This is the roof of a small racing quadcopter. It ties four arms together and carries the equipment below. Datum: aircraft centre, x across, y toward the tail, mm.
- Arms: M2.5 screws at (±23.8, ±57.2) and (±29.8, ±46.8). A 50 N knock on an arm puts up to 183 N in the plate's plane at one screw.
- Pilot's camera bracket: M2.5 at (±11, -91).
- Video transmitter: M2.5 at (±11.5, -53); its 6.35 mm aerial socket at (0, -15).
- Four rubber mounts with 7 mm necks, grooved for a 1.5 mm sheet, at (±19.5, -74.5) and (±19.5, -39.5).
- The nose plate leans on the front edge at y = -95.7.
- Battery strap, 16 wide and 1.2 thick, runs round a 33 wide pack at y = 40.5.
- Propeller tips sweep about 18 outside (±38, ±46).
- Outdoors, dry; 30,000 a year.

Phenolic laminate, routed from 1.5 mm sheet, suits the mounts' grooves and does not screen the aerials as carbon would. The worst screw load gives 183 / (2.5 x 1.5) = 49 MPa of bearing pressure in the hole. The material is brittle, so crash tests must follow.

The outline widens into four shoulders over the arm roots and narrows to 52 mm between them, where nothing is fastened at the edges. Each shoulder ends about square to its arm, 5.7 mm or more beyond the screws' centres.

Screw holes are 2.7 mm, the mounts' holes 7 mm and the aerial's 6.5 mm. The strap passes through two slots of 3 x 17 mm, 34.8 mm apart, so it drops straight down the pack's sides. They end 6.5 mm from the rear edge, which keeps a strip of plate joining the rear arms. Further slots and windows take out weight.

CAD program (FreeCAD, mm):

```python
"""Top plate."""

import math
import FreeCAD as App
import Part
from FreeCAD import Vector

MOTOR_X = 103
MOTOR_Y = 96
SWEEP = 30  # arms, from the cross axis
CORNERS = {"front left": (1, -1), "front right": (-1, -1), "rear right": (-1, 1), "rear left": (1, 1)}
PLATE_T = 1.5
M25_CLEAR = 2.7
POST_X = -88
POST_Y = 6
TOP_FRONT = -95.7
TOP_OUTLINE = [(18, TOP_FRONT, 1.5), (19, -86, 5), (25, -81, 5), (25, -66, 3), (37.8, -45.6, 0.8), (26, -38.6, 4), (26, 38.6, 4), (37.8, 45.6, 0.8), (26, 66, 2), (16, 55.5, 3)]
TOP_CAMERA_WINDOW = [(9, -84, 1.5), (9, -63, 1.1), (4.3, -63, 1.1), (4.3, -78, 1.1), (2, -78, 0.5), (1.5, -76, 1.1)]
TOP_VENT = [(3, 2, 2), (9.5, 13, 1.1), (2.5, 9.5, 2)]
STRAP_Y = 40.5
STRAP_W = 16
SLOT_X, TOP_SLOTS = 17.4, [(STRAP_Y, (3, STRAP_W + 1, 1.4)), (17, (4, 22, 1.5))]
BRACKET_SCREWS = [(x, -91) for x in (-11, 11)]
VTX_SCREWS = [(x, -53) for x in (-11.5, 11.5)]
ANTENNA_Y, SMA_HOLE = -15, 6.5  # SMA socket, 1/4-36
DECK_Y = -57
DAMPER_X = 19.5
DAMPER_Y = 17.5
DAMPER_NECK = 7


def tan(degrees):
    return math.tan(math.radians(degrees))


def flipped(corners):
    return [(-x, y, r) for x, y, r in reversed(corners)]


def both_sides(half):
    return half + flipped(half)


def around(corners):
    return zip(corners[-1:] + corners, corners, corners[1:] + corners[:1])


def turns(corners):
    """Start, middle and end of the arc at each corner."""
    arcs = []
    for before, (x, y, radius), after in around(corners):
        tip = Vector(x, y, 0)
        a = (Vector(before[0], before[1], 0) - tip).normalize()
        b = (Vector(after[0], after[1], 0) - tip).normalize()
        half = a.getAngle(b) / 2
        reach = radius / math.tan(half)
        arcs.append((tip + a * reach, tip + (a + b).normalize() * (radius / math.sin(half) - radius), tip + b * reach))
    return arcs


def rounded(corners):
    """The face inside a list of corners (x, y, radius)."""
    edges = []
    for _, one, two in around(turns(corners)):
        edges.append(Part.Arc(*one).toShape())
        edges.append(Part.LineSegment(one[2], two[0]).toShape())
    return Part.Face(Part.Wire(edges))


def oblong(width, length, radius, x, y):
    return [(x + sx * width / 2, y + sy * length / 2, radius) for sx, sy in CORNERS.values()]


def arm_place(corner):
    sx, sy = CORNERS[corner]
    angle = math.degrees(math.atan2(sy * tan(SWEEP), sx))
    return App.Placement(Vector(sx * MOTOR_X, sy * MOTOR_Y, 0), App.Rotation(Vector(0, 0, 1), angle))


POSTS = [(POST_X, y) for y in (-POST_Y, POST_Y)]
ARM_SCREWS = [tuple(arm_place(c).multVec(Vector(x, y, 0)))[:2] for c in CORNERS for x, y in POSTS]
DAMPERS = [(sx * DAMPER_X, DECK_Y + sy * DAMPER_Y) for sx, sy in CORNERS.values()]


def make_plate(outline, windows, holes, thickness):
    up = Vector(0, 0, thickness)
    plate = rounded(outline).extrude(up)
    cutters = [rounded(window).extrude(up) for window in windows]
    for d, places in holes.items():
        for x, y in places:
            cutters.append(Part.makeCylinder(d / 2, thickness, Vector(x, y, 0)))
    return plate.cut(cutters).removeSplitter()


def top_plate_plan():
    slots = [oblong(*size, sx * SLOT_X, y) for sx in (-1, 1) for y, size in TOP_SLOTS]
    holes = {M25_CLEAR: ARM_SCREWS + BRACKET_SCREWS + VTX_SCREWS, DAMPER_NECK: DAMPERS, SMA_HOLE: [(0, ANTENNA_Y)]}
    return both_sides(TOP_OUTLINE), [both_sides(TOP_CAMERA_WINDOW), both_sides(TOP_VENT), *slots], holes, PLATE_T


result = make_plate(*top_plate_plan())
Part.show(result)
```
